Two arms carry the top lid of a pool cleaner. The hinge axis is hidden under a fixed skin, so each arm must reach round the skin's edge. Dimensions are from the axis, with the lid shut.

- The edge of the skin is 12 mm ahead and 11 to 14 mm above the axis. The arm swings 95 degrees without touching it.
- The lid's screw bosses end 19.5 mm above the axis, 41.5 mm ahead and 7.4 mm either side of the arm's middle, for 2.9 mm screws.
- A 4 mm grooved pin is held in the arm and turns in two cheeks 25 mm apart.
- The arm's pocket ends 37.5 mm below and 6.6 mm behind the axis.
- At 95 degrees the arm rests on a fixed 4 mm pin, 21 mm ahead and 7.9 mm above.
- A hand may lean on the open lid with 10 N, 255 mm out, shared by both arms.
- Wet, chlorinated; 400,000 a year.

As the arm swings, the skin's edge sweeps round the axis at up to 18.4 mm radius, from √(12² + 14²). A straight arm would hit it. The arm therefore dips in a goose neck whose hollow reaches 27 mm forward and down, and its underside stops 36.5 mm below the axis, 1 mm off the pocket's floor.

Leaning on the lid gives 10 N x 255 mm = 2.55 N m, or 1.3 N m an arm. The stop pin has a lever of 21.7 mm about the axis, so it pushes back with 59 N. The inner face of the rear leg is placed to lie on it at 95 degrees.

Five ribs under a 2 mm skin carry this bending without a thick lump that would sink. A 3 mm foot takes the two screws. Polycarbonate is tough enough for a lid that gets flung open. The arm is injection moulded, with one side pin for the pivot hole.

The part in CadQuery (millimetres):

```python
"""Hinge arm."""

import cadquery as cq

SIDES = (-1, 1)  # left, right
LEAST_DRAFT = 0.0095
GROOVED = 0.01
CLEAR = 3.2
HINGE_PIN_D = 4
ARM_W = 24
ARM_RIBS = [5.55 * k for k in range(-2, 3)]
ARM_R = (27, 36.5)
ARM_FOOT = (16.5, 19.5)
ARM_SCREWS = [(s * 7.4, -41.5) for s in SIDES]
ARM_TOE = -46


def drafted(width, length, narrow, wide, y=0):
    """Of the given size at the height narrow, and wider by the draft toward the height wide."""
    grow = 2 * LEAST_DRAFT * abs(wide - narrow)
    return (
        cq.Workplane("XY", origin=(0, y, narrow))
        .rect(width, length)
        .workplane(offset=wide - narrow)
        .rect(width + grow, length + grow)
        .loft(ruled=True)
    )


def arm_room(grow=0):
    """The hollow of the goose neck, about the hinge's axis."""
    profile = (
        cq.Workplane("YZ")
        .polyline([(-ARM_R[0] - 1, 35), (-ARM_R[0], -ARM_R[0]), (-4.2, -ARM_R[0]), (-2.6, 35)])
        .close()
    )
    if grow:
        profile = profile.offset2D(grow, "intersection")
    return (
        profile.extrude(20, both=True)
        .edges("|X and <Z").edges(">Y").fillet(2 + grow)
        .edges("|X and <Z").edges("<Y").fillet(20 + grow)
    )


low, high = ARM_FOOT

arm = (
    cq.Workplane("YZ")
    .polyline([
        (5.5, 3.5),
        (5, -ARM_R[1]),
        (-ARM_R[1], -ARM_R[1]),
        (-ARM_R[1] - 1, low + 1),
        (-10, low + 1),
        (-10, 3.5),
    ])
    .close()
    .extrude(20, both=True)
    .edges(">Y").fillet(3.5)
    .edges("|X and <Z").edges(">Y").fillet(8)
    .edges("|X and <Z").edges("<Y").fillet(26)
)

# gaps between the ribs
gap = drafted(ARM_RIBS[1] - ARM_RIBS[0] - 2 * 1.2, 80, high, -ARM_R[1] - 1, y=-20).cut(arm_room(2))
for a, b in zip(ARM_RIBS, ARM_RIBS[1:]):
    arm = arm.cut(gap.translate(((a + b) / 2, 0, 0)))

# foot, hollow and hinge barrel
foot = cq.Workplane("XY", origin=(0, ARM_TOE, low)).box(40, -20 - ARM_TOE, high - low, centered=(True, False, False))
barrel = cq.Workplane("YZ").circle(7.2 / 2).extrude(20, both=True)
arm = arm.union(foot).cut(arm_room()).union(barrel)

# width
arm = arm.intersect(drafted(ARM_W - 0.9, 120, -ARM_R[1], 30))

# hinge pin and screws
hinge_pin = cq.Workplane("YZ").circle((HINGE_PIN_D - GROOVED) / 2).extrude(20, both=True)
screws = (
    cq.Workplane("XY", origin=(0, 0, low - 1))
    .pushPoints(ARM_SCREWS)
    .circle(CLEAR / 2)
    .extrude(high - low + 2)
)

result = arm.cut(hinge_pin).cut(screws)
```
